A desk lamp's shade is clamped to the M10 x 1 stud of a chromed ball swivel, and a visible nut on the stud does the clamping. Measured from the ball's centre, the shade's mounting boss begins at 10.5 mm with a flat face, 17 mm across and bored 10.2. When the head is fully bent, the swivel's barrel comes out to 7.3 mm. The nut must be tightened from the side with the shade at any angle on the stud, and hold a head that is pushed by hand every day. It should match the chrome beside it; 20,000 a year.

Only 3.2 mm is free between barrel and boss, so the nut is 3 mm thick: three turns of the M10 x 1 thread, with 0.2 mm left at full bend.

Hexagon brass bar, 12 mm across flats, cuts fast, takes chrome well and brings the spanner flats with it. They leave 1 mm outside the thread. The wide face bears on the boss round its 10.2 mm bore.

Turning tapers the hexagon at 28 degrees, down to 10.8 mm at the swivel end. The flats survive over roughly the 1.9 mm next to the boss, which a thin spanner can grip. Tapping allows for the plating.

CAD program (CadQuery, mm):

```python
"""Cone nut. Clamps the shade at any angle of the stud, so that the head is set to bend in the plane of the lamp's arm.
z = 0 is the narrow end, 7.5 mm from the ball's centre; z points to the boss."""

from math import cos, radians, tan
import cadquery as cq

LAMP_M = 10
CONE_TIP = 10.8
CONE_T = 3
CONE_ANGLE = 28
CONE_AF = 12                                # hexagon for a spanner

cone = (
    cq.Workplane("XZ")
    .polyline([
        (0, 0),
        (CONE_TIP / 2, 0),
        (CONE_TIP / 2 + CONE_T * tan(radians(CONE_ANGLE)), CONE_T),
        (0, CONE_T),
    ])
    .close()
    .revolve(360, (0, 0, 0), (0, 1, 0))
)

result = (
    cq.Workplane("XY")
    .polygon(6, CONE_AF / cos(radians(30)))
    .circle(LAMP_M / 2)
    .extrude(CONE_T)
    .intersect(cone)
)
```
